For the lower gears of a bicycle we need a 30-tooth chainring, 10,000 a year, for 1/2 x 3/32 inch chain with 7.75 mm rollers and 2.38 mm between its plates. The rider's 315 N·m makes the chain pull 5,190 N.

It lies against five carrier tabs on its outboard side; take that seat as zero and count toward the frame. The tooth plane is at 1 mm. A shoulder of radius 38.45 and 3 mm height centres the ring. Five sleeves, 9.9 mm across, pass through it on a 94 mm circle, the first 36° from the crank arm; their 12 mm heads bear at 3 mm. One tooth stands 4° from the arm's line, anticlockwise as seen from the frame. Expect rain, grit and road salt.

The pull is high and the ring small, so I use 7075-T6 plate with a 4 mm web. It is blanked, milled on both faces and anodised.

The worst bolt hole takes its share of the torque, 315 / 0.047 / 5 = 1,340 N, plus a fifth of the pull, 1,040 N. On 9.9 × 3 mm under the sleeve's head that is 80 MPa, which is low for this alloy.

The teeth are 2 mm thick and flush with the outboard face, so their plane falls at 1 mm and the chain has 0.38 mm of side play. A ramp between radii 54 and 56 leads from the web down to the teeth, and the tips are bevelled 0.4 mm on both sides.

Inside, the rim has a radius of 49 mm, with five tabs 19 mm wide reaching to the 38.5 mm bore. Counterbores 1 mm deep and 12.5 mm across seat the sleeve heads.

The part in CadQuery (millimetres):

```python
"""Middle ring."""

from math import hypot, pi, radians, sin, tan
import cadquery as cq

BOLTS, FIRST_BOLT = 5, 36
BCD = 94
CHAIN_PITCH, ROLLER_R, FLANK = 12.7, 3.95, 22
MIDDLE_TEETH = 30
MIDDLE_PHASE = 4
MIDDLE_TIP_R = 62.7
MIDDLE_RAMP = (54, 56, 61)
MIDDLE_T = 4
TOOTH_T, BEVEL_T = 2, 0.4
RING_TAB_W, RING_BORE_R = 19, 38.5
MIDDLE_RIM_R = 49
MIDDLE_CORNER_R = 4
SLEEVE_D = 10
HEAD_CBORE = 12.5
NUT_SUNK = 1


def pitch_radius(teeth):
    return CHAIN_PITCH / 2 / sin(pi / teeth)


def tooth_gap(teeth, thickness):
    """A roller seat on the x axis, with straight flanks."""
    apex, half = pitch_radius(teeth) - ROLLER_R / sin(radians(FLANK)), CHAIN_PITCH / 2 - 0.3
    mouth = apex + half / tan(radians(FLANK))
    return (
        cq.Workplane("XY")
        .polyline([(apex, 0), (mouth, -half), (mouth, half)])
        .close()
        .extrude(thickness)
        .edges("|Z")
        .edges("<X")
        .fillet(ROLLER_R)
    )


def ring_opening(rim, corner, thickness):
    """The inside of a ring, between its five tabs."""
    tabs = (
        cq.Workplane("XY")
        .polarArray(rim, 0, 360, BOLTS)
        .rect(2 * rim - RING_BORE_R, RING_TAB_W)
        .extrude(thickness)
    )
    return (
        cq.Workplane("XY")
        .circle(rim)
        .extrude(thickness)
        .cut(tabs)
        .union(cq.Workplane("XY").circle(RING_BORE_R).extrude(thickness))
        .edges("|Z")
        .filter(lambda e: hypot(e.Center().x, e.Center().y) > rim - 0.1)
        .fillet(corner)
        .rotate((0, 0, 0), (0, 0, 1), FIRST_BOLT)
    )


def ring_face(thickness, tip, ramp):
    """The inboard face from the web down the ramp to the bevelled tooth tip, as (radius, height)."""
    return [(ramp[0], thickness), (ramp[1], TOOTH_T), (ramp[2], TOOTH_T), (tip, TOOTH_T - BEVEL_T)]


def ring(teeth, phase, thickness, tip, ramp, opening):
    """A toothed plate with its outboard face on z = 0."""
    gap = tooth_gap(teeth, thickness).val()
    gaps = (
        cq.Workplane("XY")
        .polarArray(0, phase + 180 / teeth, 360, teeth)
        .eachpoint(lambda loc: gap.moved(loc))
    )
    return (
        cq.Workplane("XZ")
        .polyline([(0, 0), (0, thickness), *ring_face(thickness, tip, ramp), (tip, BEVEL_T), (ramp[2], 0)])
        .close()
        .revolve(360, (0, 0), (0, 1))
        .cut(opening)
        .cut(gaps)
    )


middle = (
    ring(
        MIDDLE_TEETH, MIDDLE_PHASE, MIDDLE_T, MIDDLE_TIP_R, MIDDLE_RAMP,
        ring_opening(MIDDLE_RIM_R, MIDDLE_CORNER_R, MIDDLE_T),
    )
    .copyWorkplane(cq.Workplane("XY", origin=(0, 0, MIDDLE_T)))
    .polarArray(BCD / 2, FIRST_BOLT, 360, BOLTS)
    .cboreHole(SLEEVE_D, HEAD_CBORE, NUT_SUNK)
)

result = middle
```
